Lower of two plates, 21 mm apart, that form a camera quadcopter's spine; each folding arm presses it down with up to 66 N at its pivot, and 2,000 are needed yearly. From a centreline datum, y aft: M3 pivots at (±72, −143) and (±47, 144), open arms heading 33° forward and 23° aft, M2.5 clip screws 36 and 47 along each, 11 and 20 off it towards the nearer end of the body; M2.5 post, leg and board screws at (±54, −152), (±43, 168), (±28, −12.5), (±28, 108), (±28, 92), (±28, −102), (±28, −118), (±18, 91), (±18, 129); 1.5 × 7 tenons at (±49, −147) and (±29.25, −94/−21/−4/69). It also passes 10 mm grommets at (±7.5, 127.5), an M7 button at (43, −127), a cable tie at (−35, 127.5 ± 11), nose leads, and camera screws at x = ±9.5; folded tail mounts reach in to x = ±33, and 1.5 mm camera cheeks pass down across its front edge at x = ±49, forward of y = −158.

Arms, clips, posts, legs and board all screw to this plate, so it is one flat piece, drilled and routed from 1.5 mm phenolic laminate. The laminate insulates the board and the leads that pass through it.

Four ears follow the open arms. Each ends 51 mm from its pivot, under the outer clip, and reaches 24.5 mm to the side, which leaves about 3 mm of material outside the far clip screws. Between the ears the waist narrows to 66 mm, in line with the folded tail mounts.

The mortises are 1.6 mm wide and 7.1 mm long, which leaves room for adhesive round the tenons. Their ends are dog-boned, because the cutter would otherwise leave round corners and the tenons would not bear flat.

At the nose a tongue runs forward to y = −181. Its two slots are 3 mm wide and 28 mm long, so the camera can slide fore and aft for balance. Two windows outboard of them let the nose leads through. Screw holes are 2.7 mm for M2.5 and 3.2 mm for the pivots.

The part in CadQuery (millimetres):

```python
"""Bottom plate."""

import math
import cadquery as cq

PLATE_T = 1.5
CLEAR_M25, CLEAR_M3 = 2.7, 3.2
NOSE = dict(pivot=(72, -143), open=-33, folded=90, length=195)
TAIL = dict(pivot=(47, 144), open=23, folded=-90, length=218)
WAIST = 33
EAR_END, EAR_BACK, EAR_JAW = 51, 24.5, 15.5  # along and across the open arm
SHOULDER = (84, -103.5)
FLARE_Y = 92
NOSE_Y, TAIL_Y = -162, 172
NOTCH = (49, -156)
TAIL_BUMP = [(20, TAIL_Y), (12, 178)]
TONGUE = [(14.5, -181), (18, NOSE_Y)]
TONGUE_SLOT_X, TONGUE_SLOT_Y, TONGUE_SLOT_L, TONGUE_EYE_Y, SLOT_W = 9.5, -154, 28, -174, 3
CHEVRON_Y, CHEVRON_PITCH, CHEVRON_HALF, CHEVRON_SWEEP, CHEVRON_DEPTH = 166, 16, 19, 11.5, 6.5
BELLY_EYE = [(17, -146), (36, -146), (30, -132), (17, -132)]
CENTRE_Y = -12.5
CUT_R = 0.8  # inside corners left by the router
TENON_L, MORTISE_W = 7, 1.6
TENON_BOND = 0.1
WEB_X, WEB_ENDS = 28.5, (5, 85)  # inner face; ends, fore or aft of the centre posts
FRAME_POSTS = [(54, -152), (43, 168)]
CENTRE_POSTS = [(28, CENTRE_Y), (28, 108)]
CHEEK_X = NOTCH[0]
TENON_Y = -147
CLIP_XS = (36, 47)
CLIP_SCREW_YS = (-11, -20)
STRUT_PITCH = 210
SOCKET_X, SOCKET_SCREW_Y = CENTRE_POSTS[1][0], 8  # sockets under the belly
SOCKET_YS = (CENTRE_POSTS[1][1] - SOCKET_SCREW_Y, CENTRE_POSTS[1][1] - SOCKET_SCREW_Y - STRUT_PITCH)
BUTTON, BUTTON_D = (43, -127), 7
BOARD_Y = 110
BOARD_HOLES = (36, 38)
FEED_X = 7.5
FEED_Y = 17.5
GROMMET_Y = BOARD_Y + FEED_Y
GROMMET_HOLE = 10
XT90 = dict(body=(21, 11, 10), nose=(18, 10, 8), socket=21, pitch=11, pin=4.5, poles=2)
TIE_X, TIE_W, TIE_T = -35, 2.5, 1


def both(points):
    """Points of the right side and their mirror images."""
    return [(s * x, y) for x, y in points for s in (1, -1)]


def on_arm(arm, heading, along, across=0):
    """A point beside a right-hand arm at that heading; across counts toward the side it folds to."""
    a, way = math.radians(heading), math.copysign(1, arm["folded"])
    x, y = arm["pivot"]
    return x + along * math.cos(a) - way * across * math.sin(a), y + along * math.sin(a) + way * across * math.cos(a)


def rounded(corners, radius=CUT_R):
    """A plate-thick polygon of (x, y) or (x, y, radius) with every corner rounded."""
    arcs = []
    for before, c, after in zip(corners[-1:] + corners[:-1], corners, corners[1:] + corners[:1]):
        corner = cq.Vector(*c[:2])
        back = (cq.Vector(*before[:2]) - corner).normalized()
        ahead = (cq.Vector(*after[:2]) - corner).normalized()
        reach = (c[2] if len(c) > 2 else radius) / math.tan(back.getAngle(ahead) / 2)
        arcs.append((corner + back * reach, corner + ahead * reach))
    outline = cq.Workplane("XY").moveTo(arcs[-1][1].x, arcs[-1][1].y)
    for start, end in arcs:
        outline = outline.lineTo(start.x, start.y).tangentArcPoint((end.x, end.y), relative=False)
    return outline.close().extrude(PLATE_T)


def mirrored(corners):
    return [(-c[0], *c[1:]) for c in reversed(corners)]


CLIP_HOLES = both([on_arm(arm, arm["open"], x, y) for arm in (NOSE, TAIL) for x in CLIP_XS for y in CLIP_SCREW_YS])
POST_HOLES = both(FRAME_POSTS + CENTRE_POSTS)
PIVOT_HOLES = both([NOSE["pivot"], TAIL["pivot"]])
SOCKET_BOLTS = both([(SOCKET_X, SOCKET_YS[0] - SOCKET_SCREW_Y)] + [(SOCKET_X, SOCKET_YS[1] + s * SOCKET_SCREW_Y) for s in (1, -1)])
BOARD_POSTS = both([(BOARD_HOLES[0] / 2, BOARD_Y + s * BOARD_HOLES[1] / 2) for s in (1, -1)])
WEB_TENONS = (WEB_ENDS[0] + TENON_L / 2, WEB_ENDS[1] - TENON_L / 2)
MORTISES = both([(CHEEK_X, TENON_Y)] + [(WEB_X + PLATE_T / 2, CENTRE_Y + s * y) for s in (1, -1) for y in WEB_TENONS])
MORTISE_L = TENON_L + TENON_BOND
MORTISE_ENDS = [(x, y + s * (MORTISE_L / 2 - CUT_R)) for x, y in MORTISES for s in (1, -1)]

# ears, waist and tongue
flank = [
    (*TONGUE[0], 4), (*TONGUE[1], 2),
    (NOTCH[0] - 6, NOSE_Y, 3), (*NOTCH, 2.5), (*on_arm(NOSE, NOSE["open"], -4, -EAR_BACK), 10),
    (*on_arm(NOSE, NOSE["open"], EAR_END, -EAR_BACK), 5), (*on_arm(NOSE, NOSE["open"], EAR_END, EAR_JAW), 4),
    (*SHOULDER, 3), (WAIST, SHOULDER[1], 2), (WAIST, FLARE_Y, 10),
    (*on_arm(TAIL, TAIL["open"], EAR_END, EAR_JAW), 4), (*on_arm(TAIL, TAIL["open"], EAR_END, -EAR_BACK), 5),
    (on_arm(TAIL, TAIL["open"], 14.5, -EAR_BACK)[0], TAIL_Y, 10), *[(*p, 4) for p in TAIL_BUMP]]
plate = rounded(flank + mirrored(flank))

# chevrons and belly eyes
chevron = [(0, 0, 2), (CHEVRON_HALF, -CHEVRON_SWEEP + 1), (CHEVRON_HALF - 0.7, -CHEVRON_SWEEP - 0.8), (0, -CHEVRON_DEPTH, 2)]
chevron_cut = rounded(chevron + mirrored(chevron[1:3]))
for k in range(2):
    plate = plate.cut(chevron_cut.translate((0, CHEVRON_Y - k * CHEVRON_PITCH, 0)))
plate = plate.cut(rounded(BELLY_EYE, 1.5)).cut(rounded(mirrored(BELLY_EYE), 1.5))

# mortises, dog-boned, so that the tenon's ends bear flat
plate = (
    plate
    .pushPoints(MORTISES).rect(MORTISE_W, MORTISE_L).cutBlind(PLATE_T)
    .pushPoints(MORTISE_ENDS).slot2D(MORTISE_W + 2 * CUT_R, 2 * CUT_R).cutBlind(PLATE_T)
)

# screw holes
plate = (
    plate
    .pushPoints(CLIP_HOLES + POST_HOLES + SOCKET_BOLTS + BOARD_POSTS).circle(CLEAR_M25 / 2).cutBlind(PLATE_T)
    .pushPoints(PIVOT_HOLES).circle(CLEAR_M3 / 2).cutBlind(PLATE_T)
)

# tongue slots, grommets, cable tie slots and button
plate = (
    plate
    .pushPoints(both([(TONGUE_SLOT_X, TONGUE_SLOT_Y)])).slot2D(TONGUE_SLOT_L, SLOT_W, 90).cutBlind(PLATE_T)
    .pushPoints([(0, TONGUE_EYE_Y)]).slot2D(3 * SLOT_W, SLOT_W).cutBlind(PLATE_T)
    .pushPoints(both([(FEED_X, GROMMET_Y)])).circle(GROMMET_HOLE / 2).cutBlind(PLATE_T)
    .pushPoints([(TIE_X, GROMMET_Y + s * (XT90["body"][0] + TIE_T) / 2) for s in (1, -1)])
    .slot2D(TIE_W + 0.5 + 2 * TIE_T, 2 * TIE_T).cutBlind(PLATE_T)
    .pushPoints([BUTTON]).circle(BUTTON_D / 2 + 0.1).cutBlind(PLATE_T)
)

result = plate
```
